A laser scanner looks out of a robot's rear window and needs a seat that also closes the window off from the electrics beside it. The datum is the middle of a steel plate's top edge, 8 mm thick, with M4 threads 80 mm to each side. The scanner weighs 220 g, is 56 mm square and 62 mm high, and stands with its axis 32 mm behind the datum on two M4 threads, placed diagonally at 18 mm each way. The window is 200 mm wide and reaches from 1 to 66 mm above the edge. The rear cover's inside is 57 mm behind the datum at the middle, but only 46 mm at 105 mm out and 74 mm up, where its inner layer ends; its roof is 81 mm up. The scanner's lead leaves to the left, through a 12 mm grommet 28 mm behind and 21 mm up. Build rate: 200 a year.

Seat and screens can be one piece of sheet. I laser-cut it from 3 mm S235 and bend two cheeks up from the sole; black paint keeps it dark behind the window.

The cheeks' inner faces are 102 mm from the middle, just outside the window's edges, so they hide the electrics without narrowing the view. They are 77 mm high, 11 mm above the window and 4 mm under the roof. They end 43 mm behind the datum, because the cover leans in towards the top. The sole can go further. It follows the bow of the cover and reaches 55 mm at the middle, which closes the view downwards.

Two holes sit over the plate's M4 threads and two under the scanner. The left cheek has the 12 mm hole for the lead's grommet.

The part in CadQuery (millimetres):

```python
"""Scanner shelf. Its two cheeks close the rear window off from the electrics.

x counts backwards from the robot's middle: the datum lies at x = 396, y = 0, z = 0, and left is -y."""

import math
import cadquery as cq


def mirrored(points):
    return [(x, side * y) for side in SIDES for x, y in points]


SIDES = (-1, 1)  # left, right
CLEAR = {3: 3.4, 4: 4.5, 5: 5.5, 6: 6.6, 8: 9, 10: 11}
HALF_L, BOW_R = 463, 760
RIB_T = 8
TAIL_X = 392
SCANNER_X = (-335, 428)
SCANNER_SCREWS = [(-18, -18), (18, 18)]
STAND_T = 3
SHELF_SCREWS = mirrored([(TAIL_X + RIB_T / 2, 80)])
NICHE_X, NICHE_L, NICHE_HALF_W, NICHE_H, NICHE_HOLE = TAIL_X - 1, 48, 105, 77, (424, 21, 12)  # the hole: x, height, diameter


def trough(half_w, z, radius):
    """A block as long as the niche, from z up to its top, with rounded lower edges."""
    return (
        cq.Workplane("XY", origin=(NICHE_X, 0, z))
        .box(NICHE_L, 2 * half_w, NICHE_H - z, centered=(False, True, False))
        .edges("|X and <Z")
        .fillet(radius)
    )


def shelf_sole():
    half_w = NICHE_HALF_W - 3 * STAND_T
    bow_x, bow_r = HALF_L - BOW_R, BOW_R - 12
    side_x = bow_x + math.sqrt(bow_r**2 - half_w**2)
    return (
        cq.Workplane("XY")
        .moveTo(NICHE_X, -half_w)
        .lineTo(side_x, -half_w)
        .threePointArc((bow_x + bow_r, 0), (side_x, half_w))
        .lineTo(NICHE_X, half_w)
        .close()
        .extrude(STAND_T)
    )


SHELF_HOLES = SHELF_SCREWS + [(SCANNER_X[1] + u, v) for u, v in SCANNER_SCREWS]

shelf = (
    trough(NICHE_HALF_W, 0, 2 * STAND_T)
    .cut(trough(NICHE_HALF_W - STAND_T, STAND_T, STAND_T))
    .union(shelf_sole())
)
screw_holes = cq.Workplane("XY").pushPoints(SHELF_HOLES).circle(CLEAR[4] / 2).extrude(STAND_T)
cheek_hole = (
    cq.Workplane("XZ", origin=(0, -NICHE_HALF_W, 0))
    .center(NICHE_HOLE[0], NICHE_HOLE[1])
    .circle(NICHE_HOLE[2] / 2)
    .extrude(-STAND_T)
)

result = shelf.cut(screw_holes).cut(cheek_hole)
```
